A patient's bare forearm rests for a whole therapy session in a hard nylon cup, and this part lies between the two.

The cup is a trough 100 mm long. Its floor has a flat strip 8 mm wide, and from there each side curves up through 60° at an inside radius of 42 mm. Measured flat along the middle of its 3 mm wall, the cup is 104 mm wide, with corners rounded to 40 mm. It has two 3 mm vent holes, one on each side, 54° up the curve and 10 mm from mid-length toward the elbow.

- Load: 18 N, spread by the forearm.
- It must not stand out over the cup's rim.
- The vents must stay open.
- It is wiped with disinfectant between patients.
- 150 a year.

Skin contact and a curved seat call for something soft that bends into place without a mould. I cut the liner flat by laser from 3 mm closed-cell neoprene, with a smooth skin on one side and bare foam on the other, and glue it into the cup with the skin toward the forearm.

A jersey face would be drier to the touch, but it misses one need: its knit soaks up sweat, a wipe with disinfectant doesn't clean it through, and a liner that is glued in can't go in the wash. On the closed skin, sweat stays on top, where the wipe reaches it. But the forearm then lies on the rubber itself, and neoprene is often cured with thioureas, which give some people an allergic rash, so the sheet must be a grade made without them. The glued side has no jersey either, because the knit's cut edge would lie open round the rim and in the vents, and soak there. Bare foam tears more easily than a faced sheet, so the glue must hold it over its whole area, and a liner with a cut in its skin has to be replaced.

The blank is 97 mm wide against the cup's 104. Most of that difference is geometry: the liner lies on a radius 3 mm smaller, so two arcs of 60° are 6.3 mm shorter together. The other 0.7 mm keeps its edges just below the rim. Lengthwise it is 97 mm, which leaves 1.5 mm of cup showing at each end. The corners are rounded to 38 mm and follow the cup's.

Both 3 mm vents are set out along the liner's own arc, so that after bending they lie at 54°, over the holes in the cup.

The part in build123d (millimetres):

```python
"""Cup liner. The sheet's smooth skin is its upper side, toward the forearm."""

import math
from collections import namedtuple
from build123d import *

Z = Vector(0, 0, 1)
CUT = Mode.SUBTRACT
Fold = namedtuple("Fold", "at heading angle radius then", defaults=[()])
Pattern = namedtuple("Pattern", "face thickness folds k", defaults=[(), 0.5])
CUP_W = 104
CUP_L = 100
CUP_CORNER = 40
CUP_R = 42
CUP_KEEL = 4
CUP_WRAP = 60
CUP_VENT_ANGLE = 54
CUP_VENT_Y = 10
CUP_VENT_D = 3
BRACE_T = 3


def across(width, middle=0.0):
    return middle - width / 2, middle + width / 2


def outline(points, radius=0.0):
    """A polygon with rounded corners; a third number gives a corner its own radius."""
    face = Face(Wire.make_polygon([p[:2] for p in points]))
    for p in points:
        if r := p[2] if len(p) > 2 else radius:
            face = face.fillet_2d(r, [face.vertices().sort_by_distance((*p[:2], 0))[0]])
    return face if face.normal_at().Z > 0 else -face


def rectangle(xs, ys, radius=0.0):
    return outline([(xs[0], ys[0]), (xs[1], ys[0]), (xs[1], ys[1]), (xs[0], ys[1])], radius)


def allowance(fold, thickness, k=0.5):
    return math.radians(abs(fold.angle)) * (fold.radius + k * thickness)


def fold_frame(fold):
    return Pos(*fold.at) * Rot(0, 0, fold.heading)


def fold_centre(fold, thickness):
    return thickness + fold.radius if fold.angle > 0 else -fold.radius


def folded(fold, thickness, k=0.5):
    """Takes what lies beyond a fold in the flat to its place."""
    centre = fold_centre(fold, thickness)
    return fold_frame(fold) * Pos(0, 0, centre) * Rot(0, -fold.angle, 0) * Pos(-allowance(fold, thickness, k), 0, -centre) * fold_frame(fold).inverse()


def flap(face, start):
    """What lies beyond x = start, next to the x axis."""
    return (face & rectangle((start, 1000), (-1000, 1000))).faces().sort_by_distance((start + 0.1, 0, 0))[0]


def wrapped(face, fold, thickness, k):
    """The bent zone of a fold: sectors of a tube, trimmed radially to the pattern's edges."""
    side, neutral, centre = -math.copysign(1, fold.angle), fold.radius + k * thickness, fold_centre(fold, thickness)
    axis, length = Axis((0, 0, centre), (0, side, 0)), allowance(fold, thickness, k)
    zone = Compound((flap(face, 0) & rectangle((0, length), (-1000, 1000))).faces())
    box = zone.bounding_box()

    def sector(extra, angle):
        return Solid.revolve(Plane.YZ * rectangle((box.min.Y - extra, box.max.Y + extra), (0, thickness)), angle, axis)

    def shadow(wire, middle, height):
        curves = [[edge @ (i / 8) for i in range(9)] for edge in wire.order_edges()]
        return Wire([Edge.make_spline([Vector(height * math.tan((p.X - middle) / neutral), p.Y, side * height) for p in curve], parameters=list(range(9))) for curve in curves])

    def fan(wire, middle):
        return Solid.make_loft([shadow(wire, middle, h) for h in (fold.radius / 2, fold.radius + thickness + 1)], ruled=True)

    if abs(zone.area - box.size.X * box.size.Y) < 0.01:
        return [sector(0, abs(fold.angle))]
    solids, count = [], math.ceil(abs(fold.angle) / 90)
    step = abs(fold.angle) / count
    for i in range(count):
        middle = (i + 0.5) * length / count
        for patch in (flap(face, -0.05) & rectangle(across(length / count + 0.1, middle), (-1000, 1000))).faces():
            place = Pos(0, 0, centre) * Rot(0, side * (i + 0.5) * step, 0)
            piece = sector(2, step).rotate(axis, i * step) & place * fan(patch.outer_wire(), middle)
            for hole in patch.inner_wires():
                piece -= place * fan(hole, middle)
            solids += piece.solids()
    return solids


def panels(face, thickness, folds, k):
    solids = []
    for fold in folds:
        frame = fold_frame(fold)
        local = frame.inverse() * face
        beyond = frame * flap(flap(local, 0), allowance(fold, thickness, k))
        solids += [frame * s for s in wrapped(local, fold, thickness, k)]
        solids += [folded(fold, thickness, k) * s for s in panels(beyond, thickness, fold.then, k)]
        face = (face - frame * flap(local, 0)).faces().sort_by(SortBy.AREA)[-1]
    return [Solid.extrude(face, Z * thickness), *solids]


def trough(width, length, corner, thickness, radius):
    folds = [Fold((s * CUP_KEEL, 0), heading, CUP_WRAP, radius) for s, heading in ((1, 0), (-1, 180))]
    vent = CUP_KEEL + math.radians(CUP_VENT_ANGLE) * (radius + thickness / 2)
    with BuildSketch(mode=Mode.PRIVATE) as flat:
        add(rectangle(across(width), across(length), corner))
        with Locations((-vent, CUP_VENT_Y), (vent, CUP_VENT_Y)):
            Circle(CUP_VENT_D / 2, mode=CUT)
    return Pattern(flat.face(), thickness, folds)


def cup_liner_pattern():
    return trough(CUP_W - 7, CUP_L - 3, CUP_CORNER - 2, BRACE_T, CUP_R - BRACE_T)


pattern = cup_liner_pattern()

first, *others = panels(*pattern)
with BuildPart() as part:
    add(first.fuse(*others, tol=1e-4).solids() if others else first)

result = part.part
```
